Behind a small loudspeaker in a toy, a strap keeps it in its seat. Hard contact between the two would buzz, so something soft must go between them.

- The speaker's magnet is 14 mm across, with a flat back.
- The strap is 8 mm wide, flat, and crosses the magnet's centre 1.4 mm behind it.
- The piece must press on both faces for the toy's life, with only about 1 N, as the strap is thin.
- It has to stay on the strap while that is being fitted.
- Indoor use; 100,000 a year.

A soft spring with flat faces is wanted, which a piece of foam is. I take 2 mm adhesive foam: in the 1.4 mm gap it is squeezed by 30%, enough to keep touching when the parts vary by a tenth or two. At roughly 10 kPa over 12 × 8 mm it pushes with about 1 N; the foam's real stiffness is to be checked. Foam that is kept squeezed also loses some of its thickness for good. Where the gap is 0.2 mm too wide, 0.4 mm of the 0.6 mm squeeze is left, and the loss must stay well under that. So I take a polyurethane foam with a low compression set; this too is to be checked on the foam that is bought.

The width of 8 mm uses the whole strap. With a length of 12 mm and corners of 2 mm, the furthest point lies 6.5 mm from the centre, so the pad stays on the 7 mm radius of the magnet.

A steel-rule die cuts the outline from sheet, and the round corners peel less easily than sharp ones. The adhesive side goes on the strap.

The part in CadQuery (millimetres):

```python
"""Speaker pad. Foam between clamp and magnet, so that the speaker can't buzz"""

import cadquery as cq

SPEAKER_PAD = (12, 8)
PAD = (28, 18, 2)
PAD_R = 2

thickness = PAD[2]

result = (
    cq.Workplane("XY")
    .rect(*SPEAKER_PAD)
    .extrude(thickness)
    .edges("|Z")
    .fillet(PAD_R)
)
```
